Air at 0.6 MPa drives a piston in this lower housing of a 100 mm stationary chuck; heights run from its rear face, which sits on a plate with a 60 mm boss under 2 mm high, and angles from jaw 1. The piston, made for a 72 mm bore and guided from above, thrusts with 2,020 N: its seal groove sweeps 20.6 to 31 mm, its 36 mm hub must stop at 14.5, and its 29.96 mm stem passes down into a room that needs a vent. At height 31 the upper housing offers a 79 mm socket, 7 mm deep, a 4 mm dowel 4 mm proud at 135° and threads for six M4 × 30 screws (0°, 60°…); six M5 bolts pass through (30°, 90°…), all on an 89 mm circle, an M5 fitting enters at −44°, height 20, and 300 are needed a year.

Only seals slide here, so plain C45 is enough, turned from bar in two chuckings with the bore ground.

A 78.96 mm spigot, 6 mm high, centres the upper housing and carries the joint's O-ring. The 72 mm bore runs up through it.

The air port must not cut the piston's seal. It opens into a relief, 78 mm across, from 15 to 20.5 mm, just below the seal groove's lowest edge at 20.6. The relief leaves 2.75 mm of wall to the M5 holes.

The floor at 14.5 mm stops the hub. The stem's hole is 30.3 mm, so the stem runs clear and touches only the O-ring in its groove.

At the rear, a 60 mm recess 2 mm deep takes the plate's boss. A groove 5 mm wide and 3 mm deep runs outward past it to vent and drain the room. Counterbores 7 mm deep sink the M4 heads.

The model, in CadQuery:

```python
"""Cylinder. Lower tier; z = 0 is the rear face."""

import cadquery as cq
from math import cos, radians, sin, tan

OUTER_D = 100
CYLINDER_H = 31
RIM_CHAMFER = 0.4
SEAM_CHAMFER = 0.3
EDGE = 0.2  # broken edges of holes
LEAD = 0.5  # chamfer at the rear mouth of the stem's hole
SEAL_LEAD = 1  # the 30 degree lead-in that an O-ring passes
SEAL_LEAD_RISE = SEAL_LEAD * tan(radians(30))
PLAY = 0.04
BOLT_CIRCLE = 89
BOLT_ANGLES = range(30, 360, 60)
BOLT_HOLE_D = 5.5
REGISTER_D, REGISTER_DEPTH = 60, 2
DRAIN_W, DRAIN_DEPTH, DRAIN_ANGLE = 5, 3, 105  # vents and drains the room under the stem
SPIGOT_D, SPIGOT_H = 79, 6
HOUSING_SCREW_ANGLES = range(0, 360, 60)
HOUSING_BORE_DEPTH = 7
DOWEL_ANGLE = 135
DOWEL_SLIP_D, DOWEL_SLIP_DEPTH = 4.1, 6
PORT_TAP = (5, 0.8, 4.2, 5, 7)
DRILL_POINT = 140
M4_CLEAR_D, M4_BORE_D = 4.5, 8
BORE_D = 72
STEM_HOLE_D = 30.3  # stem and piston touch only their seals: they are guided from above
FLOOR_Z = 14.5
RELIEF_D, RELIEF_BOTTOM, RELIEF_TOP = 78, 15, 20.5
ROD_SEAL = (29.5, 2, 33.5, 2.65, 12.2)
HOUSING_SEAL = (76, 2, 76, 2.65, CYLINDER_H + SPIGOT_H / 2)
PORT_ANGLE = -44
LOWER_PORT = 11
PORT_FLAT_H, PORT_FACE_R = 9, 49.7
AIRWAY_D = 2.5


def polar(circle, angles, z=0):
    return [(circle / 2 * cos(radians(a)), circle / 2 * sin(radians(a)), z) for a in angles]


def port_plane(z):
    """On a port's flat, its z pointing out of the chuck."""
    at = polar(2 * PORT_FACE_R, [PORT_ANGLE], z)[0]
    return cq.Plane(origin=at, xDir=(0, 0, 1), normal=(at[0], at[1], 0))


def turned(outline):
    """The solid that an outline of (radius, z) sweeps about z."""
    return cq.Workplane("XZ").polyline(outline).close().revolve(360, (0, 0, 0), (0, 1, 0))


def drilled(d, depth, mouth=0):
    """A blind hole below z = 0, with the drill's point and a chamfered mouth."""
    point = d / 2 / tan(radians(DRILL_POINT / 2))
    return turned([(0, 0), (d / 2 + mouth, 0), *([(d / 2, -mouth)] if mouth else []), (d / 2, -depth), (0, -depth - point)])


def tapped(tap):
    """A blind tapped hole below z = 0."""
    d, _, drill_d, depth, drill_depth = tap
    point = drill_d / 2 / tan(radians(DRILL_POINT / 2))
    return turned([(0, 0), (d / 2 + 0.1, 0), (d / 2, -0.1), (d / 2, -depth), (drill_d / 2, -depth), (drill_d / 2, -drill_depth), (0, -drill_depth - point)])


def seal_groove(seal, face_d):
    """The ring that an O-ring's groove takes out of a shaft or bore of face_d."""
    _, _, root_d, width, z = seal
    open_r = face_d / 2 + (0.5 if face_d > root_d else -0.5)
    return turned([(root_d / 2, z - width / 2), (open_r, z - width / 2), (open_r, z + width / 2), (root_d / 2, z + width / 2)])


def port(reach_r):
    """The flat at z = 0, and thread and airway below it, as far in as the radius reach_r."""
    return (
        cq.Workplane("XY")
        .box(PORT_FLAT_H, 2 * PORT_FLAT_H, 1, centered=(True, True, False))
        .union(tapped(PORT_TAP))
        .union(drilled(AIRWAY_D, PORT_FACE_R - reach_r))
    )


r, stem, bore, spigot = OUTER_D / 2, STEM_HOLE_D / 2, BORE_D / 2, (SPIGOT_D - PLAY) / 2
register, top = REGISTER_D / 2, CYLINDER_H + SPIGOT_H
cylinder = (
    turned([
        (stem + LEAD, REGISTER_DEPTH), (register, REGISTER_DEPTH), (register, SEAM_CHAMFER), (register + SEAM_CHAMFER, 0),
        (r - RIM_CHAMFER, 0), (r, RIM_CHAMFER), (r, CYLINDER_H - SEAM_CHAMFER), (r - SEAM_CHAMFER, CYLINDER_H),
        (spigot, CYLINDER_H), (spigot, top - SEAL_LEAD), (spigot - SEAL_LEAD_RISE, top), (bore + SEAL_LEAD_RISE, top), (bore, top - SEAL_LEAD),
        (bore, RELIEF_TOP), (RELIEF_D / 2, RELIEF_TOP), (RELIEF_D / 2, RELIEF_BOTTOM), (bore, RELIEF_BOTTOM), (bore, FLOOR_Z),
        (stem + SEAM_CHAMFER, FLOOR_Z), (stem, FLOOR_Z - SEAM_CHAMFER), (stem, REGISTER_DEPTH + LEAD)])
    .cut(seal_groove(ROD_SEAL, STEM_HOLE_D))
    .cut(seal_groove(HOUSING_SEAL, SPIGOT_D))
)

# Mounting holes, housing screws and the dowel's hole
cylinder = (
    cylinder
    .faces("<Z").workplane(origin=(0, 0, 0))
    .pushPoints(polar(BOLT_CIRCLE, BOLT_ANGLES))
    .hole(BOLT_HOLE_D)
    .faces("<Z").workplane(origin=(0, 0, 0))
    .pushPoints(polar(BOLT_CIRCLE, HOUSING_SCREW_ANGLES))
    .cboreHole(M4_CLEAR_D, M4_BORE_D, HOUSING_BORE_DEPTH)
    .faces("<Z").workplane(origin=(0, 0, 0))
    .pushPoints(polar(BOLT_CIRCLE, HOUSING_SCREW_ANGLES))
    .cskHole(M4_CLEAR_D, M4_BORE_D + 2 * EDGE, 90)
)
dowel_at = polar(BOLT_CIRCLE, [DOWEL_ANGLE], CYLINDER_H)[0]
cylinder = cylinder.cut(drilled(DOWEL_SLIP_D, DOWEL_SLIP_DEPTH, EDGE).translate(dowel_at))

# Drain across the rear face, deeper than the register
drain = (
    cq.Workplane("XY")
    .box(OUTER_D, DRAIN_W, DRAIN_DEPTH, centered=(False, True, False))
    .rotate((0, 0, 0), (0, 0, 1), DRAIN_ANGLE)
)
cylinder = cylinder.cut(drain)

# Opening port, into the relief below the seal's path
opening_port = port(BORE_D / 2 + 1).val().moved(port_plane(CYLINDER_H - LOWER_PORT).location)
cylinder = cylinder.cut(cq.Workplane(obj=opening_port))

result = cylinder
```
